This part closes the outer side of a robot's track unit and ties the outer ends of its shafts together. Measured from the drive shaft's centre, forward and up, the ends of two fixed axles with M8 threads lie at (326, −10) and (406, 143) mm, and the track tensioner's link is held at (48, 152). A 26 mm collar turns with the drive shaft, and the shaft's outer bearing, in a cup with an 80 mm flange on the inner side, brings up to 0.7 kN in any direction across the shaft. The track's edge runs 2 mm inside the part; the ground is 84 mm below the shaft, and the tread must stay free. Mud and stones get in. The yearly need is 100, for left and right.

All the loads lie in one plane, so a flat plate does the job. I laser-cut it from 3 mm S235 and paint it. It is symmetrical through its thickness until the studs go in, so one blank serves both sides.

The outline, 503 × 249 mm, stays 29 mm above the ground and leaves the tread free. Nine windows let mud out and save weight.

The collar passes a 30 mm hole, 2 mm clear all round. The bearing cup hangs on three flush M5 clinch studs at 33 mm radius, so no heads stand outside. They sit on the rear half, because a window comes within 26 mm of the shaft in front. The load therefore passes beside their middle, and the worst one carries about 330 N, or 330 / (3 × 5) = 22 MPa in the sheet. The axles and the link take 9 mm holes for M8; there is one spare hole of the same size.

The model, in CadQuery:

```python
"""Side plate: x points forward and y up; the origin lies on the ground, 212 mm ahead of the drive shaft's centre and 84 mm below it."""

from math import cos, radians, sin
import cadquery as cq

CLEAR = {3: 3.4, 4: 4.5, 5: 5.5, 6: 6.6, 8: 9.0, 10: 11.0}
PLATE_T = 3
BELT_T = 10
TREAD_H = 6
SPROCKET_R = 68
IDLER_R = 58
GROUND = BELT_T + TREAD_H
DRIVE, LOW, HIGH, TENSION = (-212, GROUND + SPROCKET_R), (114, GROUND + IDLER_R), (194, 227), (-140, 227)
PLATE_OUTLINE = [(-267, 29, 50), (124, 29, 40), (272, 278, 48), (-191, 278, 50), (-191, 197, 20), (-232, 129, 6), (-267, 109, 30)]
PLATE_WINDOWS = [
    [(-108, 252), (59, 252), (-65, 213), (-108, 213)],
    [(-14, 213), (96, 213), (96, 252)],
    [(116, 252), (116, 229), (161, 248), (161, 252)],
    [(-179, 174), (-204, 137), (-166, 152)],
    [(-209, 116), (-186, 100), (-186, 56), (-65, 56), (-174, 130)],
    [(-145, 141), (-12, 53), (-30, 85), (-114, 151)],
    [(-54, 111), (13, 56), (56, 111)],
    [(99, 139), (150, 148), (163, 171)],
    [(34, 61), (28, 50), (78, 50), (78, 61)],
]
PLATE_SPARE_HOLE = (177, 231)
LINK_ANGLE, LINK_REACH = 160, 26
CUP_STUD_R = 33
CUP_STUDS = (100, 180, 260)
COLLAR_D = 26


def polar(r, angle, centre=(0, 0)):
    return (centre[0] + r * cos(radians(angle)), centre[1] + r * sin(radians(angle)))


LINK_SCREW = polar(LINK_REACH, LINK_ANGLE, TENSION)

plate = cq.Workplane("XY").polyline([(x, y) for x, y, _ in PLATE_OUTLINE]).close().extrude(PLATE_T)
for x, y, radius in PLATE_OUTLINE:
    plate = plate.edges(cq.selectors.NearestToPointSelector((x, y, PLATE_T / 2))).fillet(radius)

for window in PLATE_WINDOWS:
    plate = plate.cut(cq.Workplane("XY").polyline(window).close().extrude(PLATE_T).edges("|Z").fillet(0.6))

plate = (
    plate.faces(">Z").workplane(origin=(0, 0, PLATE_T))
    .pushPoints([LOW, HIGH, LINK_SCREW, PLATE_SPARE_HOLE]).hole(CLEAR[8])
    .pushPoints([DRIVE]).hole(COLLAR_D + 4)
    .pushPoints([polar(CUP_STUD_R, a, DRIVE) for a in CUP_STUDS]).hole(5)  # flush clinch studs
)

result = plate
```
